- Front panel of a hood over a machine's electrics; the face that visitors see.
- Datum: middle of the panel's outer face, at the frame's top.
- The hood stands on the frame's top and is 900 wide outside.
- Side panels: 1.5 steel sheet, outer faces 450 each side of the middle, front edges 16 behind the outer face.
- Top sheet: its underside 333.5 above the datum; its corners are rounded 4.5 in plan.
- The electrics' deck begins 8 behind the outer face.
- No load but handling: two people lift the finished hood, about 21 kg.
- 40 a year, indoors.

A seam on the front corner would be the first thing seen, and the side panels stop 16 mm short of the front anyway. So the front turns the corner itself: a 1.5 mm sheet with a return bent back at each end, 16 mm deep over its outside, which meets the side panel edge to edge. The seam lies on the flank, where it is welded.

The inside bend radius is 3 mm, which makes 4.5 mm outside and matches the top sheet's corners. The returns also stiffen the upright edges for lifting. The panel is 333.5 mm high and has no holes.

DC01 steel folds and welds well and matches the other panels. Laser cutting and two bends need no tool of their own. The outer edges are ground off before powder coating.

The part in CadQuery (millimetres):

```python
"""Hood front, drawn lying on its outer face, with y up the hood. The origin is the brief's datum."""

import cadquery as cq

HALF_W = 450
FRAME_H = 965
TOTAL_H = 1300
SHEET, BEND_R = 1.5, 3  # thickness


def trough(half_width, height, radius):
    """A block that stands on z = 0, with its two long lower edges rounded."""
    return (
        cq.Workplane("XY")
        .box(2 * half_width, HOOD_H, height, centered=(True, False, False))
        .edges("|Y and <Z")
        .fillet(radius)
    )


HOOD_H = TOTAL_H - FRAME_H - SHEET
HOOD_RETURN = 16

inside = trough(HALF_W - SHEET, HOOD_RETURN - SHEET, BEND_R).translate((0, 0, SHEET))
sheet = trough(HALF_W, HOOD_RETURN, BEND_R + SHEET).cut(inside)

result = sheet
```
